- Takes 400 A from a 120 mm² stranded conductor to a plain socket, at up to 1,000 V.
- Datum: front face of the plastic shell round it, Z back.
- Socket: fits a Ø19.5 pin from Z15. Current crosses through a bought louvre band, 17.5 wide, seated on Ø18, centred at Z28.5.
- Front: a plastic finger guard, Ø9.9 bore from Z9 to Z15, with a 0.2 bead inside at Z13.7.
- Cross pin: Ø4 × 24, press fit, Z42.
- Shell: seat Ø25.6, Z50–70; stop at Z50 with a Ø22 opening, slotted 4.5 × 25 so that the cross pin passes from behind when it is parallel to the plastic pin's holes. A Ø6.4 plastic pin at Z64, parallel to the cross pin, is driven through.
- Conductor: in a soft sleeve, Ø17.5 × 32, clamped from the side by two M10 × 12 set screws at 10.5 N·m, which sink 7 to 9 mm.
- Pull: 1,000 N either way.
- Rear end no further than Z115. 20,000 a year.

Free-cutting brass turns and taps well and carries the current in generous sections. I turn it from 25.4 mm bar, so the barrel's diameter is the bar's own, then silver plate it.

The Ø19.5 pin has a square groove, Ø18 × 18 mm, for the band. In front, a Ø10 stud with three saw teeth grips the guard. The cross pin presses into a 3.98 mm hole. The step at Z50 meets the shell's stop. The plastic pin passes through a Ø6.5 hole, countersunk at both ends so that it is not shaved.

The cable bore is Ø18 × 33 mm and 1.8 mm off centre. That gives the screws a 5.5 mm wall instead of 3.7 mm, so at 7 mm of sink they hold by about 4.5 mm of thread. At 9 mm their own length leaves about 2.5 mm. The wall opposite is 1.9 mm. The least section, at a screw hole, is about 195 mm², or 2 A/mm².

The part in CadQuery (millimetres):

```python
"""Contact."""

from math import radians, tan
import cadquery as cq

COTTER_Z = 64
CONTACT_Z, CONTACT_L, BARREL_Z, BARREL_D = 9, 103.2, 50, 25.4
PIN_D, PIN_Z = 19.5, 15  # mates with the plain socket
SPIGOT_D, BARBS, BARB_H, BARB_PITCH, BARB_RAMP, BARB_GAP = 10, 3, 0.3, 1.6, 0.6, 0.5
GROOVE_D, GROOVE_Z, GROOVE_L = 18, 19.5, 18  # for the louvre band; its walls are square, not dovetailed
MARK_Z, MARK_W, MARK_DEPTH = 71, 1.5, 1  # ring groove
BAYONET_Z = 42
BAYONET_HOLE = 3.98
CABLE_BORE, CABLE_DEPTH, CABLE_POINT, CABLE_LEAD = 18, 33, 140, 0.8
CABLE_OFF = 1.8  # the bore lies off centre, which leaves the screws a wall of 5.5
CONTACT_END = CONTACT_Z + CONTACT_L
SCREW_D = 10
SCREW_ZS = CONTACT_END - 25, CONTACT_END - 10
COTTER_HOLE, COTTER_SINK = 6.5, 8  # in the contact, countersunk at both ends


def profile(*corners):
    """Half section through the axis, from corners (radius, z)."""
    return cq.Workplane("XZ").polyline(corners).close()


pin, barrel, groove, bore = PIN_D / 2, BARREL_D / 2, GROOVE_D / 2, CABLE_BORE / 2
floor, crest = CONTACT_END - CABLE_DEPTH, SPIGOT_D / 2
barbs = [corner for z in (CONTACT_Z + k * BARB_PITCH for k in range(1, BARBS + 1))  # saw teeth that keep the cap on
         for corner in ((crest, z - BARB_GAP), (crest - BARB_H, z - BARB_GAP), (crest - BARB_H, z), (crest, z + BARB_RAMP))]
contact = profile(
    (0, CONTACT_Z), (crest - BARB_H, CONTACT_Z), (crest, CONTACT_Z + BARB_RAMP), *barbs, (crest, PIN_Z),
    (pin - 0.3, PIN_Z), (pin, PIN_Z + 0.8),
    (pin, GROOVE_Z), (groove, GROOVE_Z), (groove, GROOVE_Z + GROOVE_L), (pin, GROOVE_Z + GROOVE_L),
    (pin, BARREL_Z), (barrel - 0.5, BARREL_Z), (barrel, BARREL_Z + 0.5),
    (barrel, MARK_Z), (barrel - MARK_DEPTH, MARK_Z), (barrel - MARK_DEPTH, MARK_Z + MARK_W), (barrel, MARK_Z + MARK_W),
    (barrel, CONTACT_END - 0.5), (barrel - 0.5, CONTACT_END), (0, CONTACT_END),
).revolve(360, (0, 0, 0), (0, 1, 0))

cable_bore = profile(
    (0, CONTACT_END), (bore + CABLE_LEAD, CONTACT_END), (bore, CONTACT_END - CABLE_LEAD), (bore, floor),
    (0, floor - bore / tan(radians(CABLE_POINT / 2))),
).revolve(360, (0, 0, 0), (0, 1, 0))
contact = contact.cut(cable_bore.translate((0, -CABLE_OFF, 0)))

bayonet = cq.Workplane("XZ").center(0, BAYONET_Z).circle(BAYONET_HOLE / 2).extrude(BARREL_D, both=True)
contact = contact.cut(bayonet)

for plane, side in (("XZ", -1), ("ZX", 1)):
    contact = (
        contact.copyWorkplane(cq.Workplane(plane, origin=(0, side * barrel, COTTER_Z)))
        .pushPoints([(0, 0)])
        .cskHole(COTTER_HOLE, COTTER_SINK, 90, depth=BARREL_D)
    )

screws = (
    cq.Workplane("XZ")
    .pushPoints([(0, z) for z in SCREW_ZS])
    .circle(SCREW_D / 2)
    .extrude(-BARREL_D)
)
result = contact.cut(screws)
```
